Each corner of a bench machine's base stands on a round leg, and this part joins the two. The base is a 10 mm aluminium plate. Take its first corner hole as the datum: there are three countersunk holes for M5 screws at (0, 0), (62, 0) and (0, 62), and the base's edges run 12 mm outside the first. The part lies flat against the underside.

The leg is 25 mm in diameter with an M6 thread in its top end, and its axis is at (22, 22). The worst load is the 18 kg machine and a 200 N lean all on one corner, about 380 N. It is used indoors. The screws in the base must end flush on top. We need four, once.

Three holes and a leg between them suggest a triangle. I draw it round the screw centres with a 10 mm border and round corners, which makes it 82 mm along each of the base's edges and keeps it 2 mm inside them. The outline is laser-cut from 6061 plate and the holes are drilled afterwards, so no tooling is needed.

The three corner holes are tapped M5 right through. At 10 mm thick, a 20 mm screw through the base gets 10 mm of thread, twice its diameter. The leg's screw comes from above, and its head must not hold the plate off the base, so that 6.6 mm hole is countersunk. The leg's whole end face bears on the plate, with about 10 mm to spare at the slanting edge. A load of 380 N is small for this section; the thread length sets the thickness.

The model, in OpenSCAD:

```openscad
// Leg plate.

$fn = 96;

SMALL_LEAD = 0.3;
CLEAR = 6.6;   // M6
SINK = 13.44;  // M6 head of ISO 10642
CORNER_PITCH = 62;
LEG_PLATE_T = 10;
LEG_PLATE_R = 10;
LEG_AT = [22, 22];
LEG_SCREWS = [[0, 0], [CORNER_PITCH, 0], [0, CORNER_PITCH]];
eps = 0.01;

// A hole down from z = 0, with a 45 degree lead-in at its mouth.
module bore(diameter, depth, lead) {
    translate([0, 0, -depth - eps])
        cylinder(d = diameter, h = depth + 2 * eps);
    translate([0, 0, -lead])
        cylinder(r1 = diameter / 2, r2 = diameter / 2 + lead + eps, h = lead + eps);
}

// A thread at its major diameter.
module tapped(size, depth) {
    bore(size, depth, SMALL_LEAD);
}

difference() {
    translate([0, 0, -LEG_PLATE_T])
        linear_extrude(LEG_PLATE_T)
            hull()
                for (p = LEG_SCREWS)
                    translate(p) circle(LEG_PLATE_R);
    for (p = LEG_SCREWS)
        translate(p) tapped(5, LEG_PLATE_T);
    translate(LEG_AT)
        bore(CLEAR, LEG_PLATE_T, (SINK - CLEAR) / 2);
}
```
